This is the hinge-side upright of a square oven door, 250 mm over its outside, with a clear window 191 mm square. Measure from the door's centre and its front face.

It must:
- join the top and bottom members at the corners in a neat, flush frame;
- carry two stainless hinge leaves on its outer edge, centred at ±96.5 high, each 38 high and reaching 19 back from the front face;
- take the hinge loads: with 150 N resting on the handle, each hinge pulls or pushes sideways with about 216 N, and both together carry 177 N down;
- give two small springs, which stand behind the corner joints, their share of a flat seat on the back of the front face;
- stay clear of the window glass, which comes as near as 8.3 behind the front face;
- show no raw edge toward the window, and stand warm air and wiping.

One per door, 400 doors a year.

A folded channel gives the stiffness and the clean edges from thin sheet: 1.2 mm steel, laser-cut and folded, without tooling at 400 a year. It is powder coated after the frame is welded.

The front face is 29.5 mm wide, from the door's edge to the window, and its back is flat up to the mitres, where the springs stand half on this part and half on its neighbours. The outer flange is 21 mm deep, so the hinge leaves end 2 mm short of its edge and have flat metal behind them for spot welding, and it takes the downward load in its own plane. How far it bends under the 216 N sideways is still to be tested. At the window, a 5 mm lip turns the cut edge inward and stiffens the face. It still leaves 3.3 mm to the glass at its nearest.

The ends are mitred at 45°, so the corners meet flush and the welds can be dressed. Small square reliefs at the ends of both folds keep the bent corners of neighbouring members from colliding.

CAD program (CadQuery, mm):

```python
"""Door rail. A mitred channel, drawn as the top one of four about the middle of the door's face."""

import cadquery as cq

T = 1.21
DOOR = 250
WINDOW = 191
DOOR_DEPTH = 21
DOOR_LIP = 5

outer, inner = DOOR / 2, WINDOW / 2
end, lip = outer - 1.4 * T, inner + 2 * T  # square reliefs at the ends of both folds

# Section of folded sheet. The outer radius is 2 T.
channel = (
    cq.Workplane("YZ")
    .moveTo(outer, -DOOR_DEPTH)
    .lineTo(outer, -2 * T)
    .tangentArcPoint((outer - 2 * T, 0), relative=False)
    .lineTo(inner + 2 * T, 0)
    .tangentArcPoint((inner, -2 * T), relative=False)
    .lineTo(inner, -DOOR_LIP)
    .lineTo(inner + T, -DOOR_LIP)
    .lineTo(inner + T, -2 * T)
    .tangentArcPoint((inner + 2 * T, -T), relative=False)
    .lineTo(outer - 2 * T, -T)
    .tangentArcPoint((outer - T, -2 * T), relative=False)
    .lineTo(outer - T, -DOOR_DEPTH)
    .close()
    .extrude(outer, both=True)
)

right = [(inner, inner), (inner, lip), (lip, lip), (end, end), (end, outer)]
left = [(-x, y) for x, y in reversed(right)]
mitre = cq.Workplane("XY").polyline(right + left).close().extrude(-DOOR_DEPTH)

result = channel.intersect(mitre)
```
